The lifting carriage of a pallet dispenser has three upright steel plates: one in the middle and one at each end. Only the end plates are guided, so a member on each side must bring the middle plate's load out to them.

- Span: 925 mm between the plates' flat faces.
- Datum: a 30 mm vent hole in the end plate; y rearward, z up. Both plates offer a face from y = −75 to 60.
- Load from a full stack: 1.9 kN m of torque about the span and 1.4 kN down, at every lift. The load hangs 1,320 mm ahead, so twist matters: no more than 5 mm of sink there.
- Room: a sliding plate passes at y = −65; cylinders reach up to z = −202; slide blocks begin at z = 210.
- On one side, a valve plate 130 mm wide is fixed against the plane y = 50, from z = −173 to −60.
- 60 a year.

Torque over a long span calls for a closed section, and the room is tall but shallow. A rectangular tube of 100 × 200 × 4 mm fits it, standing upright and centred on the vent hole. It stays 15 mm behind the sliding plate, and its rear face at y = 50 takes the valve plate.

Strength is no issue: 1.9 kN m / (2 × 96 × 196 × 4 mm³) gives 13 MPa. Twist decides the size. Over 925 mm it turns about 0.13°, which lowers the load by 3 mm at 1,320 mm. A 100 mm square tube with the same wall would twist 2.7 times as much and miss the limit.

The part is S235 tube, sawn square to 925 mm and welded all round to both plates. It has no holes of its own, since the end plate's hole vents it during welding and coating.

CAD program (OpenSCAD, mm):

```openscad
// Carriage tube.

$fn = 96;

eps = 0.01;

BRACE_T = 20;
BRACE_X = 955;
CARRIAGE_TUBE_W = 100;
CARRIAGE_TUBE_H = 200;
CARRIAGE_TUBE_WALL = 4;
CARRIAGE_TUBE_R = CARRIAGE_TUBE_WALL + 2;
CARRIAGE_TUBE_LENGTH = BRACE_X - 1.5 * BRACE_T;

module rounded_rectangle(w, h, r) {
    offset(r = r)
        square([w - 2 * r, h - 2 * r], center = true);
}

module box_section(w, h, wall, r) {
    difference() {
        rounded_rectangle(w, h, r);
        rounded_rectangle(w - 2 * wall, h - 2 * wall, r - wall);
    }
}

// A length of box tube along X.
module stock(length) {
    rotate([90, 0, 90])
        linear_extrude(length)
            box_section(CARRIAGE_TUBE_W, CARRIAGE_TUBE_H, CARRIAGE_TUBE_WALL, CARRIAGE_TUBE_R);
}

stock(CARRIAGE_TUBE_LENGTH);
```
